A cabinet door's pane is held from inside by four strips, and this one holds an upright edge. It must come off to change broken glass.

Measure x outward from the pane's upright edge, y from its mid-height and z from the door's front face. The pane is 370 mm high, with its inner face at z = 8. Foam tape on it, 8 mm wide and 3 mm thick, must be squeezed to 2 mm; it then pushes back with an estimated 0.2 N/mm². The door's inner frame starts at x = 2 and has a flat at z = 22, with tapped M4 holes at x = 10, y = 0 and ±150.

The strips along top and bottom are in place first. They end at x = −0.3, cover the tape beyond y = ±177 and reach out to y = ±203 on the flat. Expect isopropanol. We use 4,800 a year.

The foot should set the squeeze, not the screwdriver. I fold a Z from 1 mm stainless 304: a flange on the tape at z = 10, a web, and a foot on the flat at z = 22. Once the foot is down, the tape is 2 mm thick however hard the screws are turned.

The tape pushes with 0.2 x 8 x 353 = 565 N, about 14 mm from the screws. Along their row 392 mm of foot is left, which alone would see 565 x 14 x 6 / (392 x 1²) = 121 MPa on average, below the 205 MPa yield.

But three screws hold the foot, not a line. The middle one answers for about 150 mm of tape, so 240 N x 14 mm = 3,360 N mm, and I reckon that some 30 mm of foot around it takes that: 3,360 x 6 / (30 x 1²) = 672 MPa. Alone, the foot would be over three times past yield there; it would bend and let the tape rise above 2 mm. So a bar of the same stainless, 406 x 16 x 3 mm, lies on the foot under the screw heads, from the bend at x = 2 to the outer edge. With its 3 mm the same sum gives 75 MPa. The tape presses the foot against the bar, so four spot welds are enough to keep the two together when the strip is off.

The web lies at x = 0 to 1, so it clears the frame by 1 mm. The ends are stepped to pass the top and bottom strips. The flange is 353 mm long and stops 0.5 mm short of theirs, the web is 370 mm, and the foot runs the full 406 mm to fill the corners.

Three 4.5 mm holes through bar and foot take M4 x 8 screws, which leaves 4 mm for the thread. Their heads end at about z = 29, within the door's 33 mm. Laser and press brake suit such a short, notched strip. The bar is cut by laser too, and welded on after folding.

CAD program (FreeCAD, mm):

```python
"""Side retainer.

X runs along the strip from its middle (the brief's y), Y outward from the pane's edge (the brief's x).
Z is the brief's z, from the door's front face.
"""

import math

import FreeCAD as App
import Part
from FreeCAD import Vector

SKIN = 1
RELIEF_T = 2.5
DOOR_T = 33
PANE_H = 370
PANE_T = 5
TAPE_W = 8
TAPE_SET = 2
LINER_Z = 22
RETAINER_W, RETAINER_PITCH, RETAINER_Z = 18, 150, SKIN + PANE_T + 2 * TAPE_SET
BAR_T = 3  # stiffens the foot under the screw heads

RETAINER_SCREWS = [(k * RETAINER_PITCH, RETAINER_W / 2 + SKIN) for k in (-1, 0, 1)]


def retainer(length):
    """A bent strip with a bar on its foot, centred on the YZ plane. Inside radii are SKIN."""
    def point(y, z):
        return Vector(-length / 2, y, z)

    def bend(centre, r, start, end):
        angles = [math.radians(a) for a in (start, (start + end) / 2, end)]
        return [centre + Vector(0, r * math.cos(a), r * math.sin(a)) for a in angles]

    low = point(-SKIN, RETAINER_Z + 2 * SKIN)
    high = point(2 * SKIN, LINER_Z - SKIN)
    outline = [
        [point(-TAPE_W, RETAINER_Z)],
        bend(low, 2 * SKIN, -90, 0),
        bend(high, SKIN, 180, 90),
        [point(RETAINER_W, LINER_Z)],
        [point(RETAINER_W, LINER_Z + SKIN)],
        bend(high, 2 * SKIN, 90, 180),
        bend(low, SKIN, 0, -90),
        [point(-TAPE_W, RETAINER_Z + SKIN)],
    ]
    edges = []
    for points, following in zip(outline, outline[1:] + outline[:1]):
        if len(points) == 3:
            edges.append(Part.Arc(*points).toShape())
        edges.append(Part.makeLine(points[-1], following[0]))
    strip = Part.Face(Part.Wire(edges)).extrude(Vector(length, 0, 0))

    depth = 12
    holes = [Part.makeCylinder(4.5 / 2, depth, Vector(x, y, LINER_Z - depth / 2)) for x, y in RETAINER_SCREWS]
    bar = Part.makeBox(length, RETAINER_W - 2 * SKIN, BAR_T, Vector(-length / 2, 2 * SKIN, LINER_Z + SKIN))  # spot-welded
    return strip.fuse(bar).cut(holes)


length = PANE_H + 2 * RETAINER_W
strip = retainer(length)
for x in (-length / 2, length / 2):  # flange and web stop short of the top and bottom strips
    w = 2 * (RETAINER_W + TAPE_W) + 1
    strip = strip.cut(Part.makeBox(w, 2 * RETAINER_W, RETAINER_Z + RELIEF_T * SKIN, Vector(x - w / 2, -RETAINER_W, 0)))
    strip = strip.cut(Part.makeBox(2 * RETAINER_W, 4 * SKIN, DOOR_T, Vector(x - RETAINER_W, -2 * SKIN, 0)))

result = strip.removeSplitter()
Part.show(result)
```
